Job: the fixed half of a long hinge that carries a parts washer's lid on the tank's rear rim. All sizes are from the axis of the hinge pin.

- Pin: 4 mm wire, 600 mm long.
- Rim: flat 0.9 mm steel, 3.5 mm below the axis, usable from 10 to 21 mm in front of it.
- The shut lid's rear wall ends 1.7 mm above the rim, 17 to 18 mm in front of the axis, and must not touch this part.
- The lid's half has 12 knuckles, each 24.2 mm long, at 50 mm centres. Its end one on the right, seen from the front, is centred 287.5 mm from the middle.
- With the lid shut, a spring pulls the pin forward with 190 N.
- The part is coated before the pin goes in, 0.07 mm a face.
- 20,000 a year, in damp and oily air.

This is a strip with one rolled edge, so it is blanked with its slots and curled, from 1.21 mm DC01. That gauge passes under the lid's wall with about 0.5 mm to spare.

The flat reaches 20 mm in front of the axis and covers some 10 mm of flat rim, enough for a row of spot welds. The curl rises from the same flat, so its underside is level with the rim.

The curl has a 4.6 mm bore. Two coats take 0.14 mm, and the 4 mm pin still slides in along 600 mm.

Twelve knuckles of 24.2 mm alternate with slots of 25.8 mm, leaving 0.8 mm beside each mating knuckle. The 190 N pull is 16 N a knuckle. Bending the curl over its 5.8 mm mean diameter, that gives about 16 MPa, so a 290 degree curl needs no weld to close it.

The part in OpenSCAD (millimetres):

```openscad
// Tank leaf.

$fn = 96;

G18 = 1.21;
CURL_R = 2.3;
CURL = 290;
KNUCKLE = 25;
KNUCKLES = 12;
KNUCKLE_GAP = 0.8;
HINGE_L = 2 * KNUCKLE * KNUCKLES;
TANK_LEAF = 20;
LEAF_BACK = 4.5;

// Middles of one leaf's knuckles.
function knuckles(side) =
    [for (k = [0 : KNUCKLES - 1]) KNUCKLE * (2 * k - KNUCKLES + 1 + side / 2)];

function arc(r, from, to) =
    let (n = ceil($fn * abs(to - from) / 360))
    [for (i = [0 : n]) let (a = from + (to - from) * i / n) r * [cos(a), sin(a)]];

width = TANK_LEAF;

r = CURL_R + G18 / 2;

// Flat leaf that runs into the curl.
module profile() {
    polygon(concat(
        [[-width, -r - G18 / 2]],
        arc(r + G18 / 2, -90, CURL - 90),
        arc(r - G18 / 2, CURL - 90, -90),
        [[-width, -r + G18 / 2]]
    ));
}

difference() {
    translate([-HINGE_L / 2 + KNUCKLE_GAP / 2, 0, 0])
        rotate([90, 0, 90])
            linear_extrude(height = HINGE_L - KNUCKLE_GAP)
                profile();
    for (x = knuckles(1))
        translate([x, 0, 0])
            cube([KNUCKLE + KNUCKLE_GAP, 2 * LEAF_BACK, 2 * LEAF_BACK], center = true);
}
```
